Design a threaded port for the fuel and hydraulic oil tanks of a slope mower. Each machine has six, for hose connectors, a sight glass, an oil sender, a drain plug and a fuel pick-up, so 900 a year.

The tank walls are 2 mm aluminium sheet with a 24.2 mm hole at each port. Every fitting has an M18 x 1.5 thread, 10 mm long, and a 24 mm hexagon, and seals on the port's outer face with its own ring. Neighbouring ports are as close as 42 mm between centres. Under the oil tank there are only 14 mm between the tank's wall and the chassis floor, and the port there must not touch the floor. The floor has a 42 mm hole under that port, for the drain plug's 8 mm high head and its wrench.

The tanks are vented, so pressure is small, but the oil reaches about 85 °C and the joint must stay tight under engine vibration.

A 2 mm wall can't hold an M18 thread, so the port is a thick ring welded to it. I turn it from 6061 bar, which welds to the aluminium sheet.

A spigot of 24 mm drops into the 24.2 hole and centres the ring without a jig. It is 3 mm long, so it passes through the wall and stands 1 mm proud inside. The 30 mm body forms a shoulder on the outside, and the weld runs round it, away from the thread.

The body is 12 mm high, which leaves 2 mm above the chassis floor. With the spigot there are 15 mm of thread for a fitting that needs 10. The outer face is a flat ring from 18 to 29 mm diameter for the seal. At 42 mm pitch, two bodies leave 12 mm between them for the torch.

CAD program (build123d, mm):

```python
"""Tank socket."""

from build123d import *

def outline(corners):
    """Sketch through corners (u, v) or (u, v, radius)."""
    with BuildSketch() as sketch:
        Polygon(*[p[:2] for p in corners], align=None)
        for p in corners:
            if len(p) > 2 and p[2]:
                fillet(sketch.vertices().sort_by_distance((*p[:2], 0))[0], p[2])
    return sketch.sketch


def spun(corners, plane=Plane.XY, mode=Mode.ADD):
    """Revolves corners (radius, z) about the plane's normal."""
    revolve(plane.location * Plane.XZ.location * outline(corners), Axis(plane.origin, plane.z_dir), mode=mode)


with BuildPart() as socket:
    spun([(9, -3), (11.5, -3), (12, -2.5), (12, 0), (15, 0), (15, 11.5), (14.5, 12), (9, 12)])  # M18 x 1.5

result = socket.part
```
